This part carries a take-out robot on a press platen and lets its column turn 90° for mould changes. We need 300 a year.

Datum: platen face, centre line, platen top. The platen has M10 holes at 15, 55 and 95 mm, 50 mm either side. Its pad is 200 × 160 mm.

The pivot is at 122 mm. A plug comes up from below: flange 68 × 8 mm, then a 43.95 mm shank 18.5 mm long, which must stand 7.5 mm above your top face. It is pulled up with about 9 kN.

The column slides on the top face. Its 8 mm stop pin reaches 5 mm below that face at radius 36, pointing away from the platen's face. Its 7.97 mm index pin reaches 7.5 mm down at radius 65, 65° anticlockwise from there. The column turns anticlockwise. The index pin must lock both ends against 2.23 kN, without fighting the shank. Bolt heads must not foul the column.

The plug settles the thickness. Its shank leaves 18.5 − 7.5 = 11 mm between flange and top face, and a 9 mm recess keeps the 8 mm flange 1 mm off the platen. That makes 20 mm.

I mill it from S235 plate, 180 × 140 mm, in two set-ups, and blacken it. Counterbores 11 mm deep sink the M10 heads by 1 mm and leave 9 mm of steel under them.

A curved groove, 8.2 mm wide and 6 deep, ends the turn on the stop pin. It passes over the recess with 5 mm of steel left between.

Two slots at 65° and 155° take the index pin. They are 8.05 mm wide, so the play is 0.08 mm, and 10 mm long toward the pivot, so that the shank alone centres the column. They are 9 mm deep. The flank sees about 2,230 / (8 × 6.5) = 43 MPa, well inside S235. Chamfered mouths help the pin drop in.

The part in CadQuery (millimetres):

```python
"""Base plate."""

import math
import cadquery as cq

CLEAR = {3: 3.4, 4: 4.5, 5: 5.5, 6: 6.6, 8: 9, 10: 11, 16: 17.5}  # ISO 273, medium
SINK = {3: 6.5, 4: 8, 5: 10, 6: 11, 8: 15, 10: 18}  # counterbores for ISO 4762
LEAD_IN = 0.5


def grid(first, second):
    return [(a, b) for a in first for b in second]


def polar(radius, angle, centre=(0, 0)):
    return centre[0] + radius * math.cos(math.radians(angle)), centre[1] + radius * math.sin(math.radians(angle))


PIVOT_X, PIVOT_TURN = 122, 90  # mould-change pivot
BASE_L, BASE_W, BASE_T, BASE_R = 180, 140, 20, 14
PLATEN_BOLTS, PLATEN_SINK = grid((15, 55, 95), (-50, 50)), 11
PLUG_D = 44
PLUG_RECESS = (72, 9)
STOP_PIN_R = 36
GROOVE_W = 8.2
GROOVE_DEPTH = 6
LOCK_R, LOCK_ANGLE = 65, 65  # an index plunger behind the column's foot locks the pivot at both ends of its turn
LOCK_PIN_D = 8
LOCK_SLOT, LOCK_SLOT_DEPTH = (10, LOCK_PIN_D + 0.05), 9  # the slots point at the pivot, so the spigot alone centres the column


def arc_slot(centre, radius, start, turn, width):
    inner, outer = radius - width / 2, radius + width / 2
    end, middle = start + turn, start + turn / 2
    start_cap = polar(radius, start)
    end_cap = polar(radius, end)
    return (
        cq.Workplane("XY", origin=centre)
        .moveTo(*polar(outer, start))
        .threePointArc(polar(outer, middle), polar(outer, end))
        .threePointArc(polar(width / 2, end + 90, end_cap), polar(inner, end))
        .threePointArc(polar(inner, middle), polar(inner, start))
        .threePointArc(polar(width / 2, start - 90, start_cap), polar(outer, start))
        .close()
    )


pivot = (PIVOT_X, 0)
plate = (
    cq.Workplane("XY")
    .box(BASE_L, BASE_W, BASE_T, centered=(False, True, False))
    .edges("|Z")
    .fillet(BASE_R)
    .faces(">Z")
    .workplane(origin=(0, 0, BASE_T))
    .pushPoints(PLATEN_BOLTS)
    .cboreHole(CLEAR[10], SINK[10], PLATEN_SINK)
    .faces(">Z")
    .workplane(origin=(*pivot, BASE_T))
    .hole(PLUG_D)
    .edges(cq.selectors.NearestToPointSelector((*pivot, BASE_T)))
    .chamfer(LEAD_IN)
)

recess_d, recess_depth = PLUG_RECESS
plate = plate.cut(cq.Workplane("XY", origin=(*pivot, 0)).circle(recess_d / 2).extrude(recess_depth))
plate = plate.cut(arc_slot((*pivot, BASE_T), STOP_PIN_R, 0, PIVOT_TURN, GROOVE_W).extrude(-GROOVE_DEPTH))

for angle in (LOCK_ANGLE, LOCK_ANGLE + PIVOT_TURN):
    x, y = polar(LOCK_R, angle, pivot)
    slot = cq.Workplane("XY", origin=(x, y, BASE_T)).slot2D(*LOCK_SLOT, angle).extrude(-LOCK_SLOT_DEPTH)
    reach = LOCK_SLOT[0] / 2 + 1
    rim = cq.selectors.BoxSelector((x - reach, y - reach, BASE_T - 0.1), (x + reach, y + reach, BASE_T + 0.1))
    plate = plate.cut(slot).edges(rim).chamfer(LEAD_IN)

result = plate
```
